- Job: carry a foam tyre on the hub of a small indoor robot's drive wheel.
- Datum: the hub's outer face, on the wheel's axis, z outward.
- Hub: face 22 mm in diameter, with a pilot 8 mm in diameter and 2.5 mm high. M3 threads 8 mm either side of the axis, with screw heads 5.5 mm wide reached from outside.
- Tyre: bore 35 mm, outside 55 mm, from z = -3.5 to z = 15.5.
- An infrared sensor looks at the inner side through a spoked disc and must see a dark, dull surface there.
- Loads: 20 N on the tyre and 0.25 N m from the hub.
- Number needed: two a year.

Two rims a year don't pay for a mould, and turning this deep cup from solid wastes most of the bar. Printed in nylon powder, it needs no tool. Black PA12 is also dull, but many black dyes reflect infrared, so its colour alone doesn't make it dark to the sensor. Before assembly the inner side, outside the hub's 22 mm face, needs a thin coat of matt black paint pigmented with carbon black.

The shape is a tube with a web across it. The tube supports the tyre over its full 19 mm, with 35 mm outside, 32 mm inside and a 1.5 mm wall. The 2 mm web sits on the hub, 13.5 mm inside the outer face, so the screw heads stay within the wheel.

A groove round the web's edge leaves 1.2 mm there. At 0.25 N m the shear in it is 250/(2π × 16² × 1.2) = 0.13 MPa, which is negligible.

The centre hole is 8.3 mm, 0.3 mm over the pilot for the print's scatter, with a small lead-in. A raised ring 0.8 mm high surrounds the pilot's end, which stands 0.5 mm above the web.

The model, in build123d:

```python
"""Rim. z = 0 is the web's face on the hub."""

from build123d import *

UP = (Align.CENTER, Align.CENTER, Align.MIN)
CUT = Mode.SUBTRACT
m3_clear = 3.4
tyre_width = 19
hub_z = 9.5
hub_length = 9.5
pilot_d = 8
wheel_screws = [(-8, 0), (8, 0)]
rim_d, rim_bore, web_t, web_depth = 35, 32, 2, 13.5
rim_boss_d, rim_boss_h, rim_groove, pilot_play = 11, 0.8, 1.2, 0.3
web_z = hub_z + hub_length
rim_z = web_z + web_t + web_depth - tyre_width

with BuildPart() as rim:
    with Locations((0, 0, rim_z - web_z)):
        Cylinder(rim_d / 2, tyre_width, align=UP)
    chamfer(rim.edges().filter_by(GeomType.CIRCLE), 0.3)
    Hole(rim_bore / 2)
    Cylinder(rim_bore / 2, web_t, align=UP)
    with BuildSketch(Plane.XY.offset(web_t)):
        Circle(rim_bore / 2)
        Circle(rim_bore / 2 - rim_groove, mode=CUT)
    extrude(amount=-0.8, mode=CUT)
    with Locations((0, 0, web_t)):
        Cone(rim_boss_d / 2 - 0.4, rim_boss_d / 2 - 0.6, rim_boss_h, align=UP)
    Hole((pilot_d + pilot_play) / 2)
    Cone((pilot_d + pilot_play) / 2 + 0.4, (pilot_d + pilot_play) / 2, 0.4, align=UP, mode=CUT)
    with Locations(*wheel_screws):
        Hole(m3_clear / 2)

result = rim.part
```
